The front wheel of a rubber track unit turns the belt back over the top. Stations are from the wheel's middle.

- The belt has a steel drive bar, 24 mm thick, at every 72 mm. The wheel runs on these bars, between two rows of guide horns 24 mm apart and 32 mm tall.
- It turns on two 30205 bearings (52 mm outside), whose cones have their backs 18.75 mm either side.
- A 35 x 52 x 7 seal closes each end. The fork's arms begin at 29 mm.
- The layout allows a wheel of up to 195 mm across.
- A stone can push it straight back with 30 kN.
- Mud must fall out, not pack.
- 400 a year, with one pattern.

The horns leave 24 mm, so the rim is 20 mm wide. At 190 mm across it keeps the bend in the belt gentle within the room given. It is sand cast in ductile iron, which stands blows, and parted at its middle plane, since both halves are alike.

Six open windows, each 27 mm high at the middle, let mud through. They leave spokes 19 mm wide at the middle and 12 mm thick. Their sides slope by 15 degrees, which frees them from the sand and sheds dirt. If one spoke takes all 30 kN, it sees 30,000 / 209 mm² = 144 MPa. Midway between two spokes the rim has to bear the same push in bending. With four spokes and a rim 14 mm thick it would be too weak. Taken as a beam held fast at both spokes, it would span 117 mm, and with the lip round the windows its section modulus would be about 800 mm³: 30,000 x 117 / 8 / 800 = 548 MPa, while common ductile iron yields at 250 to 320 MPa. So the wheel has six spokes and a rim 24 mm thick, grown inward. The span is then 66 mm and the modulus about 2,100 mm³, which gives 30,000 x 66 / 8 / 2,100 = 118 MPa. Midway between two spokes the rim is still the part to try under load.

The hub is 66 mm across and 55 mm long, room for both bearings and both seals. Each cup presses against one 5 mm shoulder in the middle.

CAD program (build123d, mm):

```python
"""Idler."""

import math
from build123d import *

IDLER_D = 190
BEARING_D = 52
SEAT_D = BEARING_D - 0.025  # N7, as the cups turn
SHOULDER_BORE, SHOULDER_W = 44, 5  # both cups are pressed home against it
LEAD_IN = 0.8
HUB_D = 66
DRAFT, CAST_R = 1.5, 3
IDLER_W, IDLER_RIM_T, IDLER_HUB_W = 20, 24, 55
SPOKES = 6  # they and the thick rim bear a stone's 30 kN midway between two spokes
SPOKE_W = 19
SPOKE_T = 12
WINDOW_LIP, WINDOW_R, WINDOW_DRAFT = 5.5, 3, 15


def tan(degrees):
    return math.tan(math.radians(degrees))


def idler_casting(stock=0):
    """The spoked idler before it is bored, with stock on tread and hub faces; it is parted at its middle."""
    lean, inner = tan(DRAFT), IDLER_D / 2 - IDLER_RIM_T
    with BuildPart() as casting:
        with BuildSketch(Plane.XZ) as section:
            with BuildLine():
                Polyline((0, 0), (IDLER_D / 2 + stock * (1 + lean * IDLER_W / 4), 0), (IDLER_D / 2 + stock, IDLER_W / 2), (inner + 0.5, IDLER_W / 2),
                         (inner, SPOKE_T / 2), (HUB_D / 2 + (IDLER_HUB_W - SPOKE_T) / 2 * lean, SPOKE_T / 2),
                         (HUB_D / 2 - stock * lean, IDLER_HUB_W / 2 + stock), (0, IDLER_HUB_W / 2 + stock), close=True)
            make_face()
            fillet(section.vertices().filter_by(lambda v: abs(v.Y - SPOKE_T / 2) < 0.1), CAST_R)
        revolve(axis=Axis.Z)
        with BuildSketch() as windows:
            Circle(inner - WINDOW_LIP)
            Circle(HUB_D / 2 + WINDOW_LIP, mode=Mode.SUBTRACT)
            with PolarLocations(0, SPOKES):
                Rectangle(inner, SPOKE_W, align=(Align.MIN, Align.CENTER), mode=Mode.SUBTRACT)
            fillet(windows.vertices(), WINDOW_R)
        extrude(amount=SPOKE_T / 2 + 1, taper=-WINDOW_DRAFT, mode=Mode.SUBTRACT)
        mirror(about=Plane.XY)
    return casting.part


with BuildPart() as idler:
    add(idler_casting())
    Hole(SHOULDER_BORE / 2)
    with Locations(*[(0, 0, way * (SHOULDER_W + IDLER_HUB_W) / 2) for way in (1, -1)]):
        Cylinder(SEAT_D / 2, IDLER_HUB_W, mode=Mode.SUBTRACT)
    edges = idler.edges().filter_by(GeomType.CIRCLE).filter_by(lambda e: abs(e.arc_center.Z) > SHOULDER_W)
    chamfer(edges.filter_by(lambda e: min(abs(e.radius - d / 2) for d in (SEAT_D, IDLER_D)) < 0.01), LEAD_IN)

result = idler.part
```
